In the middle of a reactor's heated graphite disc, right under the water-cooled gas injector, a loose cover is needed. Heights count from the floor of the recess in which it lies.
- Recess: 124.8 mm across, 5 mm deep; it turns at up to 60 rpm
- Two M8 threads for a lifting handle open in its floor, 56 mm from the axis: covered in use, reached by hand for service
- Injector's underside: at 9 mm when cold; heat and vacuum are estimated to bring it 3 mm closer
- Graphite up to 1,200 °C, heated by induction; as little of this heat as possible should reach the injector
- Hydrogen, ammonia and chlorine
- 40 a year

A graphite cover would become almost as hot as the disc below it, and face the cold injector at that heat. Opaque quartz conducts poorly and holds back radiation. The part is cut from plate and ground.

Thickness trades insulation against room. At 4 mm, 9 − 4 = 5 mm are left under the injector when cold, and about 2 mm when hot. At 6 mm the expected 3 mm of movement would bring the two into contact.

The diameter is 124 mm. The M8 threads reach out to 56 + 4 = 60 mm from the axis, and the disc covers them by 2 mm, or 1.6 mm if it lies to one side. The recess leaves 0.8 mm of play. Graphite grows more than quartz, so the disc never jams when hot.

It has no holes or pins: it lies in its recess by its own weight and lifts out to free the threads. Its top lies 5 − 4 = 1 mm below the recess's edge, with 0.4 mm free all round, so fingers find no hold: a suction cup lifts its 0.1 kg once it is cold.

The part in OpenSCAD (millimetres):

```openscad
// Centre disc, drawn at its height in the reactor: the floor of its recess lies at z = 198.

$fn = 192;

CENTRE_DISC_D = 124;
CENTRE_DISC_Z = 198;
CENTRE_DISC_T = 4;

translate([0, 0, CENTRE_DISC_Z])
    cylinder(d = CENTRE_DISC_D, h = CENTRE_DISC_T);
```
